A small scanning laser looks backward from a robot's mast, inside a round guard that is open at the bottom. This part closes the guard from below and carries the laser. Datum: the guard's axis and its lower rim, z up, y rearward, mm.

- Guard: bore 91, outside 100. Two M3 countersunk screws come in through its wall at z 5, 50 degrees either side of straight back.
- The guard's front is flattened at y −49.5, where it lies on a bracket. Nothing may stand out past that.
- Laser: 250 g, 60 square with 12 mm corners, standing at z 2. Two M3 threads, 8 deep, in its underside at x ±16. A 9 mm plug hangs 24 down from its centre.
- The laser's axis must agree with the guard's within 0.5.
- Knocks of 10 g, so 25 N.
- One per robot, 300 a year, indoors.

The fit in the guard's bore is what matters, so this is a turned part, in 6061 with a powder coat.

A spigot of 90.8 goes 10 mm into the 91 bore. That leaves 0.1 all round, but only between bare metal: a powder coat is some 0.06 to 0.1 thick and would jam the spigot. So the spigot and its two M3 threads must be masked before coating, and so must the lowest 10 mm of the guard's bore. With 0.2 of play at the laser's screws, the axes agree within 0.3 of the 0.5 allowed. Below the rim a flange, 98 across and 6 thick, closes the guard. Its radius of 49 stays half a millimetre behind the flat on the guard, so it can't hold the guard off its bracket.

The spigot is hollowed to 79, with its floor at z 2. The laser's corners reach 37.5 from the axis and clear that wall by 2. The ring that remains is 5.9 thick and takes the two radial M3 threads at z 5.

Under the laser are 8 mm of metal, with two 3.4 mm screw holes at x ±16 and a 14 mm hole for the plug.

The part in build123d (millimetres):

```python
"""Rear laser base."""

import math
from functools import cache
from build123d import *

CLEAR = {2: 2.4, 3: 3.4, 4: 4.5, 5: 5.5, 6: 6.6}  # clearance holes by thread
LASER_PITCH = 32
LASER_CABLE = 14
GUARD_D = 100
GUARD_BORE = 91
GUARD_SCREW_Z = 5
LASER_SEAT = 2
REAR_FLAT = 49.5
Y = Vector(0, 1, 0)
Z = Vector(0, 0, 1)
CUT = Mode.SUBTRACT
SIDES = (1, -1)  # left, right


def outline(*corners):
    """A flat face through corners (x, y) or (x, y, radius)."""
    count, edges, ends = len(corners), [], []
    for k, corner in enumerate(corners):
        here = Vector(corner[:2])
        if len(corner) < 3 or not corner[2]:
            ends.append((here, None, here))
            continue
        back, on = ((Vector(corners[(k + step) % count][:2]) - here).normalized() for step in (-1, 1))
        half = math.radians(back.get_angle(on)) / 2
        run = corner[2] / math.tan(half)
        ends.append((here + back * run, here + (back + on).normalized() * corner[2] * (1 / math.sin(half) - 1), here + on * run))
    for (start, middle, end), following in zip(ends, ends[1:] + ends[:1]):
        if middle is not None:
            edges.append(Edge.make_three_point_arc(start, middle, end))
        if (following[0] - end).length > 1e-6:
            edges.append(Edge.make_line(end, following[0]))
    face = Face(Wire(edges))
    return face if face.normal_at().Z > 0 else -face


def turned(*profile, mode=Mode.ADD):
    """Revolves a half section (radius, z) about z."""
    revolve(Plane.XZ * outline(*profile), Axis.Z, mode=mode)


def holes(points, way, diameter, depth):
    """Round holes that start at points and go along way."""
    add([Solid.make_cylinder(diameter / 2, depth, Plane(p, z_dir=way)) for p in points], mode=CUT)


LASER_SCREWS = [(side * LASER_PITCH / 2, 0) for side in SIDES]
GUARD_WAYS = (Y.rotate(Axis.Z, 50), Y.rotate(Axis.Z, -50))  # the screws between a guard and its base, toward the rear


def laser_seat(under):
    """The holes of a laser's base, whose metal begins at z = under."""
    holes([(x, y, under) for x, y in LASER_SCREWS], Z, CLEAR[3], 30)
    for way in GUARD_WAYS:
        holes([Z * GUARD_SCREW_Z + way * GUARD_BORE / 2], -way, 3, 8)


REGISTER = ((GUARD_D / 2, 0), (GUARD_BORE / 2 - 0.1, 0), (GUARD_BORE / 2 - 0.1, 9), (GUARD_BORE / 2 - 1.1, 10), (39.5, 10), (39.5, LASER_SEAT), (LASER_CABLE / 2, LASER_SEAT))


@cache
def make_rear_laser_base():
    with BuildPart() as base:
        turned(*REGISTER[1:], (LASER_CABLE / 2, -6), (REAR_FLAT - 1.5, -6), (REAR_FLAT - 0.5, -5), (REAR_FLAT - 0.5, 0))
        laser_seat(-6)
    return base.part


result = make_rear_laser_base()
```
